A robot vacuum has one key on its deck, pressed by a finger or a toe. Design the piece that the user touches. It passes the press to a small switch on a board below.

Heights are from the switch board's top face, on the key's axis.
- Switch plunger: 3.5 mm across, top at 5.0 mm, travel 0.25 mm. The switch's body ends at 3.5 mm and must not be hit.
- Cover: a round hole of 16 mm. Its underside is at 7.2 mm, and the floor of the dish round the hole at 9.1 mm.
- The deck is at 10.4 mm; a flat thing that lies on it must not press the key.
- The key must not fall out or rattle when the robot is turned over.
- It is fitted from below, before the board.
- Quantity: 200,000 a year.

Travel is only 0.25 mm, so the lengths matter more than the strength. One ABS moulding forms cap, stem and flange, all about 1 to 1.5 mm thick.

The cap is 15.5 mm across, 0.25 mm clear of the hole all round. Its top is 0.5 mm below the deck and 0.8 mm above the dish, so a finger finds it and a flat thing on the deck doesn't press it.

The stem ends in a socket 3.46 mm across and 1 mm deep, a light press on the 3.5 mm plunger, which stops rattling. Its end stays 0.5 mm above the switch's body, twice the travel. Above the socket the stem is hollow, which keeps the cap's middle from becoming a thick lump that would sink.

An 18.5 mm flange lies under the cover with 0.3 mm of air. It is wider than the hole, so the key is captive.

The model, in CadQuery:

```python
"""Button. Its stem is a light fit on the switch's plunger, and it is captive between that and the cover, under which its flange lies.

Heights here are from the floor under the robot; the switch board's top face is at 65.6 mm.
"""

import cadquery as cq

DECK = 76
CEILING = DECK - 2.2
BUTTON_D = 15.5
BOARD_T = 1.6
KEY_BOARD_Z = 64

r, top, flange, seat = BUTTON_D / 2, DECK - 0.5, CEILING - 1.3, KEY_BOARD_Z + BOARD_T + 5
button = (
    cq.Workplane("XZ")
    .polyline([(0, top - 1.5), (1.2, top - 1.5), (1.25, seat), (1.73, seat), (1.73, seat - 1), (2.7, seat - 1), (2.75, top - 1.5),
               (r - 1.5, top - 1.5), (r - 1.4, flange - 1.1), (r + 1.5, flange - 1.1), (r + 1.5, flange), (r, flange), (r - 0.05, top), (0, top)])
    .close()
    .revolve(360, (0, 0), (0, 1))
    .faces(">Z").edges().fillet(0.6)
)

result = button
```
